The therapist sets the direction of the thumb on a hand trainer and then locks it by hand, without tools. Design the screw that does the locking.

Heights are from the seat on which the thumb's bracket swings. The bracket is 10 mm high, with a 9.5 mm bore down to a floor at 5.7 mm and a 4.3 mm hole below. On that floor lie a washer and three nested disc springs, 8 mm outside, which end at 7.75 mm when pressed nearly flat with 630 N. The nut under the seat is of 303 stainless steel and has an M4 thread from -0.3 to -4.5 mm, and a soft pad lies at -5.5 mm.

A plain steel pin, 3 x 30 mm, is available as a handle. The thumb's housing stands on the bracket, from 8.5 mm off the screw's axis, and rises past the head, so the handle can't turn full circle. Locked, it is to point toward the index finger. A fingertip should need no more than 25 N on it. The head may rise to 15.7 mm, loosened too: with the thumb straight, a pin of its actuator passes over it there. One per device, 100 a year.

Clamping a greased M4 to 630 N takes about 0.2 x 630 N x 4 mm = 500 N mm. With the handle's tip 26 mm from the axis that is about 20 N, within a fingertip's reach.

The head is in two steps. A 9 mm collar goes down into the bracket's bore and presses on the whole face of the springs. It is 2.6 mm high, so the 10 mm head above it clears the bracket by 0.35 mm at 630 N.

The head is 5 mm high. A 3 mm blind hole is reamed into its side at mid-height and slopes down into the collar by 15°, so that the handle rises outward. It leaves 0.9 mm of metal above its mouth and 0.8 mm below, where the head steps in to the collar. A 12 mm head would leave only 0.5 mm there. The handle sits 8 mm deep in the hole. The head's top is at 15.35 mm, and a quarter turn to loosen it adds 0.18 mm, so it stays under the actuator's pin.

The shank is 12 mm long. It ends at -4.25 mm, so it fills nearly the whole nut and stays off the pad. A 3 mm neck under the collar sees 630/7.1 = 89 MPa.

It is turned from 303 bar, which resists disinfectant, and drilled for the handle in a jig that tilts it by 15°. The nut is of 303 too, and dry the two can seize. At a dry factor of 0.3 the handle would also need 29 N, which is too much. So the thread gets anti-seize grease at assembly, and again when it turns stiffly. With the handle in, the screw can't make the full turns that it needs to go in or out. So the handle is pressed in last, with the screw already in the nut, and is twisted out with pliers before the screw is taken out for grease.

Turning doesn't tie the handle's hole to the thread's start, so with a hole drilled just anywhere the locked handle could point anywhere, even against the thumb's housing. So before the hole is drilled, each screw is clamped in its own device with padded pliers and its head marked for the handle: toward the index finger, and about 15° short of the housing at the end of the thumb's swing where that comes nearest.

The thread is M4 left-hand. The springs are pressed by 0.15 mm, so to free the thumb the screw must turn back 0.15/0.7 of a turn, or 77°. A right-hand thread would loosen the handle toward the housing, and from the index finger it would get no more than about 30° that way at one end of the swing. With the left-hand thread the handle loosens away from the housing. Seen from above it locks anticlockwise, against habit, so the therapist's instructions must say so.

On its way the handle crosses the web of the thumb's bracket. The web's top is about 13 mm high where the handle first meets it, 23 mm from the axis, and about 15 mm at the handle's tip. A level handle would lie at 11.4 to 14.4 mm and strike the web after about 35°, with more than half of the 630 N still on the springs. Raised by 15°, its underside is at 12.85 + 18 x tan 15° - 1.55 = 16.1 mm where it meets the web, and at about 17 mm at the tip. So it passes over, and has about 85° free before it comes to the thumb's actuator.

The nut's designer is asked for a left-hand M4 thread in the thumb's nut, since this screw fits no other. The fingers' nuts have the same shape and stay right-hand, so the thumb's nut needs a mark to tell it by.

The part in CadQuery (millimetres):

```python
"""Clamp screw. It locks the thumb's swing. Its lever stands out toward the index finger, where a fingertip reaches it.
Heights here are from the collar's underside, which lies 7.75 mm above the bracket's seat when locked.
The shank is drawn plain; its thread is M4 left-hand. The lever's hole is drilled where the head was marked, with the screw clamped in its own device."""

import cadquery as cq

SWIVEL_D = 4
CLAMP_D, CLAMP_L, CLAMP_COLLAR, CLAMP_HEAD, CLAMP_HEAD_AT, CLAMP_H = SWIVEL_D, 12, 9, 10, 2.6, 7.6
CLAMP_LEVER_D = 3
CLAMP_LEVER_IN = 8
CLAMP_LEVER_RISE = 15  # degrees; it lifts the lever over the web of the thumb's bracket


def turned(*half_section):
    """A round piece about Z, from its (radius, z) corners."""
    return cq.Workplane("XZ").polyline(half_section).close().revolve(360, (0, 0, 0), (0, 1, 0))


def clamp_section():
    r, neck, collar, head = CLAMP_D / 2, CLAMP_D / 2 - 0.5, CLAMP_COLLAR / 2, CLAMP_HEAD / 2
    return [(0, -CLAMP_L), (neck, -CLAMP_L), (r, 0.5 - CLAMP_L), (r, -1.5), (neck, -1.5), (neck, 0), (collar, 0), (collar, CLAMP_HEAD_AT), (head - 0.4, CLAMP_HEAD_AT), (head, CLAMP_HEAD_AT + 0.4),
            (head, CLAMP_H - 0.4), (head - 0.4, CLAMP_H), (0, CLAMP_H)]


# The lever's inner end, with z along the lever
CLAMP_LEVER = cq.Location((CLAMP_HEAD / 2, 0, (CLAMP_HEAD_AT + CLAMP_H) / 2), (0, 90 - CLAMP_LEVER_RISE, 0)) * cq.Location((0, 0, -CLAMP_LEVER_IN))

blank = turned(*clamp_section())
lever_hole = cq.Workplane(cq.Plane(CLAMP_LEVER)).circle(CLAMP_LEVER_D / 2).extrude(2 * CLAMP_HEAD)

result = blank.cut(lever_hole)
```
